A pipette's 4 mm steel piston slides through an O-ring that sits still in the tip cone. We need the piece between that ring and the piston's return spring. It passes the spring's 4 to 8 N to the ring, follows it as it wears, guides the piston and keeps the long spring from bowing.

Datum is the top of the O-ring. From there the cone's bore is 6.65 mm wide up to 1.2 mm, 7.9 mm at 2.2 mm, 8.1 mm at 12.2 mm, 10 mm from 13.7 mm and 14 mm from 18 mm. Between 1.2 and 13.7 mm it widens evenly from each of these sizes to the next.

The spring is 7 mm across, of 0.6 mm wire and 73 mm long when free. It must stand at 15.7 mm. At 41.2 mm it enters a fixed tube, which this piece must not touch.

It meets silicone grease and traces of sample vapour at room temperature, and is taken out for cleaning. 50,000 a year.

The spring's force must reach the ring and nothing else. The bush therefore stands on the O-ring alone: every step in its outside stays more than 1 mm above the matching step in the cone, so it can sink as the ring wears.

- **Foot:** 6.45 mm across, 0.1 mm a side inside the seal's bore, so it covers the ring without jamming.
- **Guide:** the bore is 4.2 mm at the ring, 0.1 mm a side round the piston, and opens slightly upward so that the core draws.
- **Cup:** from 15.7 mm up, a 7.4 mm bore holds the 7 mm spring. It is 23.5 mm deep, because the long spring would bow without support. It ends at 39.2 mm, 2 mm short of the fixed tube. A chamfer at its mouth leads the spring in after cleaning.

It is injection moulded in polypropylene, which stands the grease and vapour and is soft enough not to score the piston.

The model, in build123d:

```python
"""Seal bush. A tube that guides the piston, and through which the return spring presses the O-ring into its seat; its cup keeps the spring straight."""

from math import radians, tan
from build123d import *

DRAFT = 0.6  # degrees
SLOPE = tan(radians(DRAFT))
PISTON_D = 4
HANDLE_Z = 94
FOOT_Z = 45.5
HEAD_T = 2
CORD = 1.5
SEAL_Z = 80.3
SEAL_D = 6.65
BUSH_Z, BUSH_SPIGOT, BUSH_TOP, CHAMBER_R = SEAL_Z + CORD, 2.7, 121, 3.95  # the bush stands on the O-ring alone
RETURN_Z = 97.5
RETURN_SPRING = (0.6, 7, 25, 73, HANDLE_Z + FOOT_Z - HEAD_T - RETURN_Z)  # with it free, the piston already reaches 17 into the bush's cup
CUP_R, CUP_WALL = RETURN_SPRING[1] / 2 + 0.2, 1.1


def half_section(*points):
    """A profile to be revolved, of corners (radius, height) or (radius, height, fillet)."""
    with BuildSketch(Plane.XZ) as profile:
        Polygon(*[point[:2] for point in points], align=None)
        for r, z, radius in (point for point in points if len(point) == 3):
            fillet(profile.vertices().sort_by_distance((r, z, 0))[0], radius)
    return profile.sketch


bore, foot, r, rim = PISTON_D / 2 + 0.1, SEAL_D / 2 - 0.1, CHAMBER_R - 0.15, CUP_R + CUP_WALL
seat, top = RETURN_Z - BUSH_Z, BUSH_TOP - BUSH_Z
body, flare = seat - 2.5, (top - seat) * SLOPE
with BuildPart() as bush:
    revolve(half_section((bore, 0), (foot, 0), (foot, BUSH_SPIGOT), (r, BUSH_SPIGOT + 1), (r + body * SLOPE, body), (rim, seat - 1),
                         (rim + flare, top), (CUP_R + flare + 0.4, top), (CUP_R + flare, top - 1), (CUP_R, seat), (bore + 0.7, seat),
                         (bore + seat * SLOPE, seat - 1)), Axis.Z)

result = bush.part
```
